A roller conveyor for 50 kg sacks stands on four rectangular legs, each 50.8 × 76.2 mm, on a concrete mill floor. Design the piece between leg and floor. The site fixes machines with M12 anchors, whose nuts must be reached with a socket beside the leg. Frame and bags weigh about 300 kg, and on an uneven floor two legs may carry all of it, 1.5 kN each. Sacks running into the conveyor's end also push it along the long side of the legs' section. At four a machine, 240 are made each year.

The foot spreads the load and gives the anchors room. A plate of 80 × 160 mm presses on the floor with 1,500 / 12,800 = 0.12 MPa, which is little for concrete.

Its long side follows the leg's long side, the direction in which sacks push. One 13.5 mm hole lies at each end, 60 mm from the centre. The leg's face is at 38 mm, so 22 mm remain from the face to the anchor's centre for a socket and the weld. Across the leg, the plate stands out 14.6 mm on each side, enough for a fillet weld all round.

I use 9.53 mm mild steel. It stays flat under the weld and the anchor nuts. The corners are rounded to 6 mm to spare shoes.

It is laser-cut complete with its holes and needs no other machining.

CAD program (build123d, mm):

```python
"""Foot."""

from functools import cache
from build123d import *

T10 = 9.53
CLEAR = {3: 3.4, 4: 4.5, 5: 5.5, 6: 6.6, 8: 9, 10: 11, 12: 13.5, 16: 17.5, 20: 22}
FOOT = (80, 160)
DOWN = (Align.CENTER, Align.CENTER, Align.MAX)
CUT = Mode.SUBTRACT


def holes(spots, d, depth):
    with Locations(*spots):
        Cylinder(d / 2, depth, align=DOWN, mode=CUT)


@cache
def make_foot():
    with BuildPart() as part:
        with BuildSketch():
            RectangleRounded(*FOOT, 6)
        extrude(amount=T10)
        holes([Pos(0, k * (FOOT[1] / 2 - 20), T10) for k in (-1, 1)], CLEAR[12], T10)
    return part.part


result = make_foot()
```
